- Grips three leads where they enter or leave a hollow shaft in a robot joint, so that they twist inside the shaft and not at their plugs.
- Leads, side by side: 2.8, 2.3 and 2.8 mm across, at a pitch of 2.75 mm.
- Hole: 15 mm bore, with at least 2.4 mm of depth free. One is in the end of the shaft; the other, of the same size, is in a plate just past the shaft's far end. Shaft and plate turn against each other.
- At the plate a circuit board lies 3 mm above the hole's face.
- The joint turns up to 175° either way, many times a day.
- Crimped contacts are already on the leads and have to pass through one at a time.
- Some grease may reach it. It is fitted by hand and must come out again for repairs.
- Six an arm, 1,200 a year.

It has to hold by its own stretch, because there is no room for a clamp. Oil-resistant NBR does that, and a small compression mould suits 1,200 a year.

The body is 15.6 mm across for the 15 mm hole, 4 % over, so it presses in by thumb and stays. A 0.3 mm chamfer starts it. It is 2.4 mm long, and a flange 17 mm across and 1 mm thick stops it at the face, 2 mm clear of the board.

One flat slot takes all three leads and keeps them in a row. It is 1.84 mm high, 20 % under the thinnest lead, so even that one is gripped and the two thicker ones more firmly. The rubber opens far enough to let the contacts through singly, which three round holes of lead size would make harder.

The model, in CadQuery:

```python
"""Large lead grommet."""

import cadquery as cq

tube = (18, 15)  # outside, bore
wires = (2.8, 2.3, 1.7)  # diameters of the supply wires, the signal cable and the motor's three wires
lead_pitch = (wires[0] + wires[1] + 0.4) / 2  # of the chain's three leads, which lie side by side

GROMMET_L, GROMMET_FLANGE, GROMMET_PRESS, GROMMET_GRIP = 2.4, 1, 1.04, 0.8  # its body is 4 % over its hole, and its slot 20 % under the leads

r, flange = GROMMET_PRESS * tube[1] / 2, tube[1] / 2 + GROMMET_FLANGE
slot_width = GROMMET_GRIP * min(wires[:2])

result = (
    cq.Workplane("XY")
    .circle(r)
    .extrude(-GROMMET_L)
    .faces("<Z")
    .edges()
    .chamfer(0.3)
    .faces(">Z")
    .workplane()
    .circle(flange)
    .extrude(GROMMET_FLANGE)
    .faces(">Z")
    .workplane()
    .slot2D(2 * lead_pitch + slot_width, slot_width)
    .cutThruAll()
)
```
